Each shoulder of a moving mannequin turns on a 10 mm shaft in two 6900 ball bearings (10 × 22 × 6 mm). The bearings are pressed into opposite ends of a housing, against lips whose faces are 22 mm apart. Between the lips the housing's bore is 19 mm.

When the shaft is pressed in, the force must go from one inner ring to the other and never through the balls. Design the piece that does this. The inner rings are 13.8 mm outside at their faces; nothing that turns may touch the shields or the outer rings. The piece goes in before the second bearing and has to stay near the centre until the shaft arrives. Allow 500 N of pressing force. It then turns with the shaft, dry and slowly. 80 a year.

The lips set the length: 22 mm, faced square at both ends, so both inner rings sit level with their outer rings. An ordinary turning tolerance of 0.1 mm is too coarse here: a short spacer lets the shaft's press load the balls, and a long one loads them as the second bearing goes in. So each spacer is faced to the distance measured between its own housing's lips, within 0.02 mm. I turn it from 6061-T6 bar.

The tube is 13 mm outside, so it bears on the 13.8 mm inner rings and stays off the shields. Its bore is 10.5 mm, which passes the shaft freely. That leaves 46 mm² of metal, and 500 N gives 11 MPa.

A plain tube would drop to the bottom of the 19 mm housing and block the shaft. A band in the middle, 18.6 mm across and 4 mm wide, limits the drop to 0.2 mm. The bore has nearly 0.25 mm a side round the shaft, so the shaft still finds its way in. In use the band may still brush the housing, lightly and slowly.

CAD program (FreeCAD, mm):

```python
"""Shoulder spacer."""

import FreeCAD as App
import Part
from FreeCAD import Vector

SHOULDER_BORE, SHOULDER_COLLAR = 10, 13  # bearings 6900
SEAT_W = 7
HOUSING_END = -33
FLANGE_T = 3
LIP_D = 19
FRONT_LIP, REAR_LIP = FLANGE_T - SEAT_W, HOUSING_END + SEAT_W
SPACER_L, SPACER_PLAY, BAND_D, BAND_W = FRONT_LIP - REAR_LIP, 0.5, LIP_D - 0.4, 4

bore, tube, band, land = (SHOULDER_BORE + SPACER_PLAY) / 2, SHOULDER_COLLAR / 2, BAND_D / 2, (SPACER_L - BAND_W) / 2

body = Part.makeCylinder(tube, SPACER_L)
body = body.fuse(Part.makeCylinder(band, BAND_W, Vector(0, 0, land))).removeSplitter()

result = body.cut(Part.makeCylinder(bore, SPACER_L + 2, Vector(0, 0, -1))).removeSplitter()
Part.show(result)
```
